The front roller bearing of a lathe spindle has a 1:12 tapered bore. How far its inner ring is driven up the taper sets the rollers' clearance, and this part stops the ring at the right place.

- It fills the gap between a labyrinth ring's rear face and the bearing's inner ring. The gap is 8 mm nominally; the fitter gauges it on every spindle.
- It sits on a spindle collar of 103.96 h6, which ends 2.5 mm short of the bearing.
- The labyrinth's face is flat from 105 to 136 mm diameter. The inner ring's face ends at 119 mm, and the cage turns beyond it at another speed.
- A lock nut clamps the whole stack. Cutting adds up to 4 kN of thrust.
- It turns at up to 4,500 rpm in bearing grease.
- One per spindle, 400 spindles a year.

A fixed width would not do here. On a 1:12 taper, an error of 0.01 in either cone's diameter moves the ring 0.12 along the shaft. So the spacer is a plain ring whose two faces are ground to the width that the fitter gauges, 8 nominally. The same ratio then helps: 0.01 of error in width changes the fit by less than 0.001.

The bore is 104 H7, which slides on the collar. The outside is 116, so the ring bears well on the bearing's face but stays inside its 119 edge and clear of the cage. Thrust presses on about 1,760 mm², so 4 kN makes only 2.3 MPa.

The faces matter more than the strength. I turn the ring from 100Cr6 tube and harden it to 60 HRC before grinding, so that the nut can't dent the faces and let the bearing creep further up its taper. The finished edges have 0.4 chamfers, which keep burrs off the faces.

The program draws the blank, before its faces are ground. A blank 8 wide would have nothing left to grind, and couldn't fill a gap that gauges wider. So the blank is turned 8.9 wide, with 0.45 to grind off each face, and its chamfers are 0.85, so that 0.4 is left at the nominal width.

The part in CadQuery (millimetres):

```python
"""Front stop spacer: the blank, whose faces are ground to the gauged width."""

import cadquery as cq

RING_EDGE = 0.4  # left at the nominal width
FITTING_STOCK = 0.45  # to grind off each face
COLLAR_D = 104
FRONT_STOP_X = -19
FRONT_ROLLER_X = -11
INNER_LAND_D = 116

bore = COLLAR_D
outside = INNER_LAND_D
length = FRONT_ROLLER_X - FRONT_STOP_X + 2 * FITTING_STOCK

result = (
    cq.Workplane("XY")
    .circle(outside / 2)
    .circle(bore / 2)
    .extrude(length)
    .edges("%CIRCLE")
    .chamfer(RING_EDGE + FITTING_STOCK)
)
```
